This is the removable lid over a robot's electronics. Origin at the robot's middle: x across, y toward the rear.

It lies between cheeks 170 mm apart, and between neighbouring skins that end at y = −124.2 and begin at y = 122.2. Bars under both joints offer M3 threads at (±70, −119) and (±70, 117).

On top stand:
- a 0.7 kg camera with M3 threads in its underside at (±30, −92) and (0, −61); its leads go down at (0, −21) through a grommet for a 24 mm hole;
- a collar around it, with feet screwed from above at (±70, −119) and (±62, −50), the last two clear of any bar;
- a 16 mm stop button at (55, 80), struck with up to 50 N;
- a snap-in switch at (15, 80), cut-out 19.2 × 12.9;
- a charge lead at (−48, 98), grommet for a 13 mm hole.

Grommets and switch suit a 2 mm panel. Dry indoor use, 3 a year.

Everything here is a hole in a flat sheet, so the deck is laser-cut from 2 mm 5052-H32 and painted; no bends are needed. It measures 169 × 245.6 mm, which leaves 0.4 mm to the skin at each end and 0.5 mm to each cheek.

The hardest load is a blow on the stop button. With the sheet resting on bars 246 mm apart, 50 N at y = 80 bends it with 1.74 N m. Through the button and switch openings 134 mm of width remain, so the stress is about 20 MPa.

Seven holes of 3.4 mm take M3 screws: four into the bars, three up into the camera, and the front pair of the four also holds the collar. At (±62, −50) there is no bar, so 4.2 mm holes take clinch nuts. The button's hole is 16.2 mm.

CAD program (CadQuery, mm):

```python
"""Deck. The lid over boards, plugs and fuse; it comes off while the arm stays on."""

import cadquery as cq

SKIN_T = 2
SKIN_W = 169
TAIL_Y = 220
SEAM_GAP = 0.2
BAR_W = 20
BAR_ROW = 5
SKIN_SCREW_X = 70
NOSE_BAR_Y = -124
ARM_BAR_Y = (122, TAIL_Y - SKIN_T - BAR_W / 2)
COLLAR_SCREWS = [(s * x, y) for x, y in ((SKIN_SCREW_X, NOSE_BAR_Y + BAR_ROW), (62, -50)) for s in (-1, 1)]
CAMERA_Y = -97
CAMERA_BACK = 60
CAMERA_SCREWS = [(-30, 5), (30, 5), (0, 36)]
STOP_AT = (55, 80)
SWITCH_AT = (15, 80)
CHARGE_GROMMET_AT = (-48, 98)
TRAY_GROMMET_D = 24
DECK_GROMMET_D = 13
CLEAR = {2.2: 2.6, 2.9: 3.4, 3: 3.4, 4: 4.5, 5: 5.5}  # clearance hole of each screw
DECK_SCREWS = [(s * SKIN_SCREW_X, ARM_BAR_Y[0] - BAR_ROW) for s in (-1, 1)]
CAMERA_LEAD_AT = (0, CAMERA_Y + CAMERA_BACK + 16)  # behind the camera's sockets, under the collar


def deck_plate(start, end, openings):
    plate = (
        cq.Workplane("XY")
        .center(0, (start + end) / 2)
        .rect(SKIN_W, end - start)
        .extrude(SKIN_T)
        .edges("|Z")
        .fillet(1)
    )
    for d, places in openings:
        plate = plate.cut(cq.Workplane("XY").pushPoints(places).circle(d / 2).extrude(SKIN_T))
    return plate


screws = COLLAR_SCREWS[:2] + DECK_SCREWS + [(x, y + CAMERA_Y) for x, y in CAMERA_SCREWS]
openings = [(CLEAR[3], screws), (4.2, COLLAR_SCREWS[2:]), (TRAY_GROMMET_D, [CAMERA_LEAD_AT]), (16.2, [STOP_AT]), (DECK_GROMMET_D, [CHARGE_GROMMET_AT])]
deck = deck_plate(NOSE_BAR_Y + SEAM_GAP, ARM_BAR_Y[0] - SEAM_GAP, openings)
deck = deck.cut(cq.Workplane("XY").center(*SWITCH_AT).rect(19.2, 12.9).extrude(SKIN_T))

result = deck
```
